This part closes the underside of a lifting arm's upper link, so that nobody reaches into the cylinder and bars. It moves with the link and comes off downward for service. Datum: the link's rear pivot, x forward along the link, z up.

- The link's side panels measure 140 mm over their outer faces. Their lower edge is at z = -113, from x = -14 to 521.
- Each panel has seven M5 threads at z = -105.5, from x = -5 at 85.5 mm pitch.
- Two heads swing through ±35° relative to the link: one with a belly of 168 mm radius about (0, 0), the other of 115 mm about (540, 0). With the link level, the first one's front edge runs from (8, -168) to (50, -115), and the second one's rear edge from (524, -115) to (512, 0), as x and z.
- The cylinder dips to z = -157 at x = 80, and its damper to z = -150 at x = 190.
- It carries nothing but knocks.
- 120 a year.

What it must clear is deep at the rear and shallow at the front, so the floor slopes up by 6.2° towards the front. It passes the rear belly by 3.6 mm, the front one by 2.6 mm and the damper by about 2 mm. The sheet leaves both ends open, because the heads swing through them.

The sheet alone wouldn't keep hands out there. With the link fully raised, the floor's rear end stands about 50 mm clear of the rear head's edge; fully lowered, its front end stands about 60 mm clear of the front head's. A hand would fit in, and be caught when the link comes back and the gap shuts to about 3 mm. So a folding gaiter of coated fabric, closed at the sides, runs from each end of the floor to the underside of its head.

- Length: from the floor to the head's edge, round the belly and on to the head's screws it is 76 + 116 + 69 = 261 mm at the rear with the link raised, and 73 + 53 + 51 = 177 mm at the front with it lowered. The gaiters stretch to 270 and 190 mm. At the other end of the lift they fold into 53 and 36 mm.
- Folds: they point outward, with battens across them. These are 150 mm long and can't pass between the flanks, so neither a hand nor the slack is pressed into the closing gap.
- On the cover: each gaiter ends in a U-shaped frame of 1.5 mm aluminium strip. Three 4 mm blind rivets hold it under the floor, after coating. Their heads, under 2 mm high, lie inside, where the bellies pass at least 4 mm over the floor. The frame's arms go up outside the flanks, under the end screws of the seam; an 8 mm screw still fills the panel's 5 mm of thread there. The front arms go on along the panels' front edges to x = 546, z = -50, because the lowered link is open at its sides up to there.
- On the heads: their designers are asked for two M5 threads each, 8 mm deep, in the flat underside at z = -93. With the link level they are at x = -156, 35 mm to each side, in the rear head, and at x = 625, 30 mm to each side, in the front one. These four screws come out first when the cover comes off.

A channel with two parallel bends closes the underside between these ends. It is laser-cut from 1.5 mm 5052-H32, which bends to a 2 mm inside radius, and then powder-coated. The weight is about 0.5 kg, or 0.7 kg with the gaiters, easy to hold up with one hand while the screws go in.

The flanks are 140 mm apart inside and rise to z = -99, so they overlap the panels by 14 mm and hide the joint. Their holes are 6 mm for M5 screws, which takes up the tolerance of the folds.

CAD program (OpenSCAD, mm):

```openscad
/*
Lower cover, lying on its floor.

The origin is the underside of the floor's rear edge, at x = -22, z = -176.5 from the link's rear pivot;
x runs forward along the floor, which slopes up by 6.2 degrees in the link. COVER_IN_BOOM is this place in the link.
*/

$fn = 96;
eps = 0.01;

HOOD_Y = 65;
HOOD_T = 5;
HOOD_BOTTOM = -113;
HOOD_END_R = [30, 25];
HOOD_OUT = HOOD_Y + HOOD_T;
SEAM_X = -5;
SEAM_PITCH = 85.5;
SEAM_Z = -105.5;
SEAM_HOLE = 6;
SEAM = [for (k = [0:6]) [SEAM_X + k * SEAM_PITCH, SEAM_Z]];
COVER_T = 1.5;
COVER_BEND = 2;
COVER_HEEL = [-22, -176.5];
COVER_SLOPE = 6.2;
COVER_L = 546;
COVER_TOP = [[517, -99], [-16, -99]];
COVER_CHIN = [-39, -163, 12];  // x, z, corner radius
// rivets along and across the floor, for the gaiters' frames
GAITER_X = [10, COVER_L - 10];
GAITER_Y = [-55, 0, 55];
GAITER_HOLE = 4.2;
COVER_IN_BOOM = [COVER_HEEL, COVER_SLOPE];

out = HOOD_OUT + COVER_T;
high = -HOOD_BOTTOM;

// A point of the side view, along and above the lower cover's floor.
function in_cover(p) =
    let (d = p - COVER_IN_BOOM[0], a = COVER_IN_BOOM[1])
    [d[0] * cos(a) + d[1] * sin(a), d[1] * cos(a) - d[0] * sin(a)];

function unit(v) = v / norm(v);

// Arc that rounds the convex corner p between a and b, counterclockwise.
function rounded(a, p, b, r, steps = 24) =
    let (
        u = unit(a - p),
        w = unit(b - p),
        half = acos(u * w) / 2,
        centre = p + unit(u + w) * r / sin(half),
        first = p + u * r / tan(half) - centre,
        start = atan2(first[1], first[0]),
        sweep = 180 - 2 * half
    )
    [for (i = [0:steps])
        let (t = start + sweep * i / steps)
        centre + r * [cos(t), sin(t)]];

// Side view (x, z).
module cover_flank() {
    knee = COVER_BEND + COVER_T;
    top = [for (p = COVER_TOP) in_cover(p)];
    chin = in_cover([COVER_CHIN[0], COVER_CHIN[1]]);
    polygon(concat(
        [[0, knee], [0, 0], [COVER_L, 0], [COVER_L, knee]],
        top,
        rounded(top[1], chin, [0, knee], COVER_CHIN[2])
    ));
}

// End view (y, z) of a block with its two lower corners rounded.
module trough(half_w, bottom, top, r) {
    hull() {
        for (side = [-1, 1])
            translate([side * (half_w - r), bottom + r])
                circle(r);
        translate([-half_w, bottom + r])
            square([2 * half_w, top - bottom - r]);
    }
}

module channel() {
    translate([-HOOD_END_R[0], 0, 0])
        rotate([90, 0, 90])
            linear_extrude(COVER_L + HOOD_END_R[0] + HOOD_END_R[1])
                difference() {
                    trough(out, 0, high, COVER_BEND + COVER_T);
                    trough(HOOD_OUT, COVER_T, high + 1, COVER_BEND);
                }
}

difference() {
    intersection() {
        channel();
        rotate([90, 0, 0])
            linear_extrude(2 * (out + 1), center = true)
                cover_flank();
    }

    for (p = SEAM)
        let (q = in_cover(p))
            translate([q[0], 0, q[1]])
                rotate([90, 0, 0])
                    cylinder(d = SEAM_HOLE, h = 2 * (out + eps), center = true);

    for (x = GAITER_X, y = GAITER_Y)
        translate([x, y, -eps])
            cylinder(d = GAITER_HOLE, h = COVER_T + 2 * eps);
}
```
